A scrubbing robot sucks dirty water from between two wiping edges under a curved beam. This part is the leading edge: it must let water and air in from ahead and still close the room between them.

Datum: the vertical axis of the beam's curve; heights from the floor.

- Beam's front face: radius 775 at its foot and, with the casting's draft, 775.7 at its top; from 22 to 55 high, over 30.8 degrees each side of the middle.
- Eight pins, 8 in diameter, at height 29 and at 3.5, 11, 22.5 and 29 degrees each side. With a clamping strip ahead, they leave 2.4 for this part at the beam's foot, and 3.1 at its top.
- Suction bore in the beam: 30.
- Small wheels let the beam sink until the edge is bent by 4.
- Grit and detergent; it wears, so it should be usable more than once.
- 300 a year for new robots.

Wear and bending call for rubber: natural rubber, 3 thick, so the 2.4 gap squeezes it by a fifth at the beam's foot and seals it there. Higher up the draft eases the squeeze: it is 15% at the pins, and none is left above a height of about 50. It is cut flat as a strip about 832 long and 58 high, and takes its curve when it is clamped.

The 8.5 holes lie exactly at mid-height, and their pattern is the same on both sides of the middle. So the blade can be turned upside down and back to front, which gives four edges to wear.

Water and air enter by eight notches, 6 wide and 12 high. Together they open at most 576 mm², less than the bore's 707, so the air runs fastest at the floor, where it has to pick up the water. Both long edges have the notches, since either may be at the bottom. Between notch and pin hole at least 12.7 of rubber remains, even where they nearly line up.

CAD program (OpenSCAD, mm):

```openscad
// Front blade. Water and air come in through the notches, which both edges have.

$fn = 96;
eps = 0.01;

TUBE = 30;
BLADE_T = 3;
BEAM_R = 815;
BEAM_W = 40;
BEAM_ARC = 30.8;
BLADE_SQUEEZE = 0.6;
BLADE_TOP = 58;
BLADE_PIN_Z = BLADE_TOP / 2;
BLADE_PINS = [-29, -22.5, -11, -3.5, 3.5, 11, 22.5, 29];  // degrees along the beam
BLADE_PIN_HOLE = 8.5;
BLADE_NOTCHES = [-28, -20, -12, -4, 4, 12, 20, 28];
NOTCH_W = 6;
NOTCH_H = 12;

// A strip rolled about z, its middle on +x.
module rolled(radius, thickness, low, high, arc, screws, screw_z, hole) {
    difference() {
        rotate([0, 0, -arc / 2])
            rotate_extrude(angle = arc, $fn = 1440)
                translate([radius, low])
                    square([thickness, high - low]);
        for (turn = screws)
            rotate([0, 0, turn])
                translate([radius, 0, screw_z])
                    rotate([0, 90, 0])
                        cylinder(d = hole, h = 2 * TUBE + 10, center = true);
    }
}

FRONT_BLADE_R = BEAM_R - BEAM_W + BLADE_SQUEEZE - BLADE_T;

difference() {
    rolled(FRONT_BLADE_R, BLADE_T, 0, BLADE_TOP, 2 * BEAM_ARC, BLADE_PINS, BLADE_PIN_Z, BLADE_PIN_HOLE);
    for (turn = BLADE_NOTCHES, z = [-eps, BLADE_TOP - NOTCH_H])
        rotate([0, 0, turn])
            translate([FRONT_BLADE_R - 2 * BLADE_T, -NOTCH_W / 2, z])
                cube([4 * BLADE_T, NOTCH_W, NOTCH_H + eps]);
}
```
